- Fills the near cheek of a robot's wrist pivot, between the shaft and the cheek, and passes the preload from the end screw to the bearing.
- Datum: middle of the pivot, distances along the shaft.
- Bearing: inner ring of 35 mm bore ends at 28 mm.
- Lip seal: 42 x 62 x 7, standing between 29 and 36 mm.
- Cheek: bore Ø61.96, from 38 to 70 mm.
- Shaft: Ø34.98, ends at 57.5 mm. An end washer Ø44 x 7 on an M10 screw clamps at 58 mm, on this part and on a shim ring 11 x 17 x 0.5 that lies on the shaft's end. The shim is picked from 0.1 to 1 mm to set the bearings' preload, and takes the rest of the screw's force.
- A cover closes on the outer end at 65 mm.
- Must slide in by hand, without spreading the cheeks.
- Loads: 4 kN across the shaft, 5 kN along it.
- 200 pieces a year.

Clamping must go from the washer to the bearing without touching the cheek, so this is a stepped sleeve free to slide in the cheek's bore. Its outside is 61.93 mm, 0.03 mm under the bore.

It is turned from C45 tube, 37 mm long. The first 10 mm is a neck of 42 mm that reaches the bearing and is also the lip seal's track. From 38 to 65 mm the full diameter sits in the cheek. A 46 mm recess, 7 mm deep, takes the washer flush, so the cover meets one flat end.

The neck's ring, 42 over 35 mm, has 423 mm²; 5 kN along the shaft gives 12 MPa. Across it, 4 kN over 62 x 27 mm is 2.4 MPa on the cheek, low enough for an aluminium one.

Bore, seal track and outside are ground in one holding, so the shaft and the seal run true to the cheek.

CAD program (build123d, mm):

```python
"""Wrist spacer."""

from build123d import *

LEAD_IN = 0.8
BEARING_D = 62
BEARING_BORE = 35
BEARING_WIDE = 18
BEARING_SEAT = BEARING_D - 0.04
SEAL_BORE = 42
CUP_SEAT_AT = 26
WASHER_D = 44
WASHER_THICK = 7
FOREARM_TIP_HALF = 36
WRIST_CUP_AT = FOREARM_TIP_HALF - CUP_SEAT_AT
WRIST_BOSS_INNER = 38
WRIST_HUB_END = 65


def chamfered(corners):
    """Points (r, z) of a turned profile from corners (r, z) or (r, z, chamfer)."""
    points = []
    for k, corner in enumerate(corners):
        here = Vector(*corner[:2])
        ways = [Vector(*corners[j % len(corners)][:2]) - here for j in (k - 1, k + 1)]
        points += [here + way.normalized() * corner[2] for way in ways] if len(corner) > 2 else [here]
    return [(p.X, p.Y) for p in points]


def section(corners):
    """The half section of a turned piece, to revolve about z."""
    return Face(Wire.make_polygon([(r, 0, z) for r, z in chamfered(corners)]))


WRIST_SPACER_D = BEARING_SEAT - 0.03
WASHER_ROOM = WASHER_D + 2
WRIST_CONE_END, WRIST_WASHER_AT = WRIST_CUP_AT + BEARING_WIDE, WRIST_HUB_END - WASHER_THICK
WRIST_SPACER_PROFILE = [(BEARING_BORE / 2, WRIST_CONE_END, 0.5), (SEAL_BORE / 2, WRIST_CONE_END, LEAD_IN), (SEAL_BORE / 2, WRIST_BOSS_INNER), (WRIST_SPACER_D / 2, WRIST_BOSS_INNER, 1), (WRIST_SPACER_D / 2, WRIST_HUB_END, 0.5),
                        (WASHER_ROOM / 2, WRIST_HUB_END, 0.5), (WASHER_ROOM / 2, WRIST_WASHER_AT), (BEARING_BORE / 2, WRIST_WASHER_AT, 0.3)]
profile = WRIST_SPACER_PROFILE

with BuildPart() as piece:
    revolve(section(profile), Axis.Z)

result = piece.part
```
